This pin carries a moving rod on a toy wheel, and in two places joins a toy arm to a pole. A million a year.

On the wheel, take the outer face as datum. The pin sits in a 4.0 mm hole, 4.0 mm deep, and goes in from behind, where a hub stands 4.0 mm from the hole's centre line. Outside, a 2.5 mm thick rod with a 4.0 mm hole runs from 0.2 to 2.7 mm and must turn freely, with about 0.2 mm of play. A push-on bush, 6.5 mm long, keeps it there; its hexagon socket is 3.36 mm across flats, and 3.21 on the outer 3 mm.

At the arm, the same pin passes 5 mm of block, the 2.5 mm pole and the bush, with 0.2 mm gaps on both sides of the pole.

If a wheel jams, the rod pulls 21 N with the crank square to it; allow 63 N near dead centre.

One pin has to be tight in a round hole, turn in another and key into a bush. A 3.3 mm hexagon does the last two: its corners measure 3.81 mm, which leaves 0.19 mm in the rod's 4.0 mm hole, and the bush grips its flats.

For the wheel, the first 4 mm are a round neck, 4.03 mm on 2 mm of length and 3.96 beyond, so that it presses in by hand. A head 7.4 mm across stops it from being pulled through and clears the hub by 0.3 mm.

The arm sets the length: 5 + 0.2 + 2.5 + 0.2 + 6.5 = 14.4 mm, so 16 mm reaches right through the bush.

Acetal slides well and is stiff enough. 63 N at 1.45 mm from the wheel's face bends the hexagon to about 24 MPa. The pin is injection-moulded lying in the parting face.

The model, in FreeCAD:

```python
"""Crank pin. The head's underside is z = 0 and the pin runs down from it: the wheel's outer face lies at z = -4, and outward is -z."""

import math

import FreeCAD as App
import Part
from FreeCAD import Vector

STUD = 4.03  # 0.03 tight in a hole; a block maker holds both to 0.01
STUD_PILOT = 3.96
LEAD_IN = 0.3
HEX = 3.3  # across flats; the corners turn in a block hole
HEAD = 7.4
HEAD_THICK = 1.3
NECK, NECK_GRIP = 4.0, 2.0  # round length of a pin, and its tight part
CRANK_PIN = 16.0


def hexagon(flats):
    radius = flats / 2 / math.cos(math.pi / 6)
    points = [Vector(radius * math.cos(i * math.pi / 3), radius * math.sin(i * math.pi / 3), 0) for i in range(6)]
    return Part.Face(Part.makePolygon(points + points[:1]))


def turned(profile):
    """Revolve a profile of (radius, z) points about the z axis."""
    points = [Vector(r, 0, z) for r, z in profile]
    face = Part.Face(Part.makePolygon(points + points[:1]))
    return face.revolve(Vector(0, 0, 0), Vector(0, 0, 1), 360)


length = CRANK_PIN
head = True
neck = NECK

part = hexagon(HEX).extrude(Vector(0, 0, -length))
ends = [e for e in part.Edges if abs(e.Vertexes[0].Z - e.Vertexes[1].Z) < 1e-6]
bottom = [e for e in ends if e.CenterOfMass.z < -length / 2]
part = part.makeChamfer(LEAD_IN, bottom if head else ends)
if head:
    part = part.fuse(turned([(0, 0), (STUD / 2, 0), (HEAD / 2, 0.05), (HEAD / 2, HEAD_THICK - LEAD_IN), (HEAD / 2 - LEAD_IN, HEAD_THICK - 0.05), (0, HEAD_THICK)])).removeSplitter()
if neck:
    part = part.fuse(turned([(0, 0), (0, -neck), (STUD_PILOT / 2, -neck), (STUD_PILOT / 2, -NECK_GRIP - LEAD_IN), (STUD / 2, -NECK_GRIP), (STUD / 2, 0)])).removeSplitter()

result = part
Part.show(result)
```
